The footplate of a powered wheelchair flips up on a 10 mm steel pin. This piece holds the pin on top of the front cross member.

Datum: the pin's axis, which runs across the chair.
- The member's flat top lies 18 mm below the axis, and reaches from 8 to 40 mm behind it. From there 6 mm radii lead down to the member's front and rear faces, 2 and 46 mm behind the axis.
- Two M6 countersunk screws go down through the member, 35 mm behind the axis and 16 mm to each side of the middle. Their heads must be flush.
- The footplate's bracket turns on the pin's ends. Its inner faces are 56.5 mm apart, and a 2 mm rubber washer on each side is to be squeezed by about 0.25 mm.
- The pin must not turn or creep in this piece.
- Flipped up by 75 degrees, the bracket comes to rest on this piece. The edge that lands is then 16 mm behind the axis and 9 mm below it.
- A person standing on the footplate pulls the pin forward with 5 kN and down with 1 kN.
- 3,000 a year, outdoors.

The side view is the same over the whole width, so I extrude it in 6063-T6 and saw off 53 mm. With two 2 mm washers that makes 57 mm between faces 56.5 mm apart, which gives the squeeze.

The section is an eye of 22 mm round the pin, with 6 mm of metal all round, on a foot 8 mm thick. The 3 mm fillet between them, behind the eye, stops the raised bracket. The pin's hole is reamed to 9.97 mm for a press fit.

The forward pull tries to tip the block over the front end of the member's flat: 5 kN x 18 mm plus 1 kN x 8 mm is 98 N m. The screws stand 27 mm behind that line and share 3.6 kN, or 1.8 kN each. That is why the foot runs back over the full depth of the member.

The countersinks are 13.6 mm wide, so the heads lie flush. Their cones also centre the block on the screws, which take what friction leaves of the forward pull.

The model, in FreeCAD:

```python
"""Hinge block. X runs rearward, Y up and Z along the pin; the finished piece has its origin on the pin's axis, at mid-width.

The outline's points are measured from the chair's front axle (X) and the ground (Y), and are moved to that origin at the end.
"""

import math
import FreeCAD as App
import Part
from FreeCAD import Vector


def eye(centre, radius):
    """In an outline: an arc about a centre. Every other entry is a corner, (x, y, its radius)."""
    return (*centre, radius, "eye")


def hole(at, along, d, depth, countersink):
    """A hole from its mouth, with a 90 degree countersink; depth is that of its full diameter."""
    at, along = Vector(*at), Vector(*along)
    sink = (countersink - d) / 2
    bore = Part.makeCylinder(d / 2, depth, at, along)
    return bore.fuse(Part.makeCone(countersink / 2, d / 2, sink, at, along))


def reamed(at, along, d, depth):
    return hole(at, along, d, depth, countersink=round(d + 0.8, 1))


SIDES = (1, -1)  # left, right
DOWN = (0, 0, -1)
CLEAR = {3: 3.4, 4: 4.5, 5: 5.5, 6: 6.6, 8: 9}
PIN_SEAT = {3: 2.98, 4: 3.98, 6: 5.98, 8: 7.97, 10: 9.97, 12: 11.97}  # the undersize reamer for an m6 pin that is pressed in
FOOT_PIVOT = (88, 152)
PORT_PITCH = 22
FRONT_MEMBER = (112, 118)
FRONT_PORTS = [(FRONT_MEMBER[0] + k * PORT_PITCH / 2, FRONT_MEMBER[1]) for k in (-1, 1)]
LOOP_BLOCK = [(90, 134, 1), (134, 134, 1), (134, 142, 2), (104, 142, 3), eye(FOOT_PIVOT, 11)]
LOOP_BLOCK_W, BLOCK_SCREWS = 53, [(s * 16, FRONT_PORTS[1][0]) for s in SIDES]


def outline(points):
    """The wire of lines and tangent arcs that runs counter-clockwise through corners and round eyes."""
    count, centres = len(points), [Vector(p[0], p[1], 0) for p in points]
    radii = [p[2] if len(p) > 3 else 0 for p in points]
    runs = []
    for i in range(count):
        step = centres[(i + 1) % count] - centres[i]
        lean = math.asin((radii[(i + 1) % count] - radii[i]) / step.Length)
        way = App.Rotation(Vector(0, 0, 1), -math.degrees(lean)).multVec(step)
        way.normalize()
        runs.append((way, Vector(way.y, -way.x, 0)))
    arcs = []
    for i in range(count):
        (before, out_before), (after, out_after) = runs[i - 1], runs[i]
        turn = math.atan2(before.cross(after).z, before.dot(after))
        if radii[i]:
            centre, radius = centres[i], radii[i]
            turn %= 2 * math.pi
        else:
            radius = math.copysign(points[i][2], turn)
            centre = centres[i] - (out_before + out_after) * (radius / (1 + out_before.dot(out_after)))
        out_middle = App.Rotation(Vector(0, 0, 1), math.degrees(turn / 2)).multVec(out_before)
        arcs.append((centre + out_before * radius, centre + out_middle * radius, centre + out_after * radius))
    edges = []
    for i, (start, middle, end) in enumerate(arcs):
        edges.append(Part.Arc(start, middle, end).toShape())
        edges.append(Part.LineSegment(end, arcs[(i + 1) % count][0]).toShape())
    return Part.Wire(edges)


def plate(points, low, high):
    face = Part.Face(outline(points))
    return face.translated(Vector(0, 0, low)).extrude(Vector(0, 0, high - low))


HINGE_BLOCK_HOLES = [
    reamed((*FOOT_PIVOT, LOOP_BLOCK_W / 2), DOWN, PIN_SEAT[10], LOOP_BLOCK_W + 2),
    *[hole((y, LOOP_BLOCK[2][1], x), (0, -1, 0), CLEAR[6], 9, countersink=13.6) for x, y in BLOCK_SCREWS],
]
blank = plate(LOOP_BLOCK, -LOOP_BLOCK_W / 2, LOOP_BLOCK_W / 2)
datum = FOOT_PIVOT

piece = blank.cut(HINGE_BLOCK_HOLES)

result = piece.translated(Vector(-datum[0], -datum[1], 0))
Part.show(result)
```
